To read a servo motor's angle, a disc magnet 10 mm in diameter and 2.5 mm thick must turn with the shaft under a fixed sensor. This holder joins the magnet to the shaft's steel tail, 8.03 mm in diameter, of which the last 7 mm are free for it; the magnet's outer face must lie 4.8 mm beyond the shaft's end, 1.1 mm short of the sensor. The holder must not disturb the magnet's field, has to pass through a 16 mm hole when the motor is closed, turns at up to 6,000 rpm and gets about 100 °C warm. Yearly need: 2,000.

Steel would draw the magnet's field away from the sensor, so the holder is aluminium, 6061-T6, turned complete from bar.

It is a plain cylinder, 14 mm in diameter, which leaves 1 mm all round in the 16 mm hole. Its length is 7 + 4.8 = 11.8 mm. The 8 mm bore is 7 mm deep and ends in a shoulder that meets the shaft's end, so pressing it home sets the magnet's height without measuring.

The press is 0.03 mm. Over 80 K aluminium grows away from steel by only 0.007 mm on 8 mm, so the grip lasts when warm.

The magnet is glued into a seat 10.05 mm wide and 2.5 mm deep, flush with the end, with about 2 mm of wall round it. A 3 mm hole through the 2.3 mm web lets air escape when the hub is pressed onto the shaft, before the magnet goes in. Being round, the hub adds hardly any unbalance of its own.

CAD program (FreeCAD, mm):

```python
"""Encoder hub. z = 0 is its end toward the motor, 7 below the shaft's end; the magnet's seat is on top.

TAIL_END, SENDER_TOP and SENDER_HUB_Z are heights above the face of the motor's mounting flange.
"""

import FreeCAD as App
import Part
from FreeCAD import Vector

TAIL_D, TAIL_END = 8, 98
SENDER_D, SENDER_T, SENDER_TOP, SENDER_HUB_D, SENDER_GRIP = 10, 2.5, 102.8, 14, 7  # the encoder's magnet, 1.1 under its sensor; the zero is taught after assembly
SENDER_HUB_Z = TAIL_END - SENDER_GRIP


def half_section(outside, bore):
    """Face in the XZ plane between two contours, given as lists of (diameter, z)."""
    points = [Vector(d / 2, 0, z) for d, z in outside + bore[::-1]]
    return Part.Face(Part.makePolygon(points + points[:1]))


SENDER_HUB_L, SENDER_SEAT_D, SENDER_VENT_D = SENDER_TOP - SENDER_HUB_Z, SENDER_D + 0.05, 3
SENDER_HUB_OUTSIDE = [
    (SENDER_HUB_D - 2 * 0.3, 0),
    (SENDER_HUB_D, 0.3),
    (SENDER_HUB_D, SENDER_HUB_L - 0.3),
    (SENDER_HUB_D - 2 * 0.3, SENDER_HUB_L),
]
SENDER_HUB_BORE = [
    (TAIL_D + 2 * 0.4, 0),
    (TAIL_D, 0.4),
    (TAIL_D, SENDER_GRIP),
    (SENDER_VENT_D, SENDER_GRIP),
    (SENDER_VENT_D, SENDER_HUB_L - SENDER_T),
    (SENDER_SEAT_D, SENDER_HUB_L - SENDER_T),
    (SENDER_SEAT_D, SENDER_HUB_L - 0.3),
    (SENDER_SEAT_D + 2 * 0.3, SENDER_HUB_L),
]

hub = half_section(SENDER_HUB_OUTSIDE, SENDER_HUB_BORE).revolve(Vector(0, 0, 0), Vector(0, 0, 1), 360)

result = hub
Part.show(result)
```
